- Job: a window on top of a sealed transformer's oil gauge. A red indicator inside it sinks when oil is lost, and staff read it from outside the unit.
- Datum: the top of the squeezed gasket that the cap stands on, and the gauge's axis. The gasket is a flat ring, 37 mm outside and 27 mm inside.
- A brass nut holds the cap down. Its M40 x 1.5 thread has a core of 38.4 mm, the hole in its lip is 33 mm, and it hides everything below 8.5 mm.
- The indicator is 22 mm in diameter and 12 mm tall. Its top stands at 43 mm when the tank is full and at 10 mm when oil is lost.
- The inside is full of mineral oil, at up to about 100 °C and, in a fault, 0.3 bar.
- Outside are sun, rain and frost down to -25 °C.
- Yearly need: 600.

Staff have to see the indicator, so the cap is moulded in a clear amorphous polyamide, which bears hot oil.

The shape is a closed tube on a flange, with walls of 2.5 mm throughout so that it cools evenly. Inside and outside both lean in by 0.8 mm towards the top, about 1°. It therefore leaves a plain two-part mould without slides, which keeps the tool affordable for 600 a year. The gate sits on the flange, where the nut covers its mark.

The 37 mm flange passes the nut's thread and matches the gasket. The 32 mm tube passes the lip's 33 mm hole, so the lip catches a rim 2 mm wide.

The roof's inside is at 48.5 mm, 5.5 mm above the raised indicator, and the wall stays at least 1.7 mm from its side. Pressure matters little: 0.3 bar on a 37 mm circle lifts with 0.03 x 1,075 = 32 N.

The part in build123d (millimetres):

```python
"""Sight cap."""

from build123d import *

seal_fitted = 2
gauge_body_top = 20
gauge_top = 73
sight_d, sight_flange_d, sight_wall = 32, 37, 2.5


def outline(corners, plane=Plane.XZ):
    """A closed outline through (u, v) corners; a third number rounds that corner."""
    with BuildSketch(plane) as sketch:
        with BuildLine():
            Polyline(*[c[:2] for c in corners], close=True)
        make_face()
        for u, v, radius in (c for c in corners if len(c) == 3):
            fillet(sketch.vertices().sort_by_distance((u, v, 0))[0], radius)
    return sketch.sketch


r, top, lean = sight_d / 2, gauge_top - gauge_body_top - seal_fitted, 0.8
with BuildPart() as cap:
    revolve(outline([(r - sight_wall, 0), (sight_flange_d / 2, 0), (sight_flange_d / 2, sight_wall), (r, sight_wall), (r - lean, top, 3), (0, top),
                     (0, top - sight_wall), (r - lean - sight_wall, top - sight_wall, 1)]), Axis.Z)

result = cap.part
```
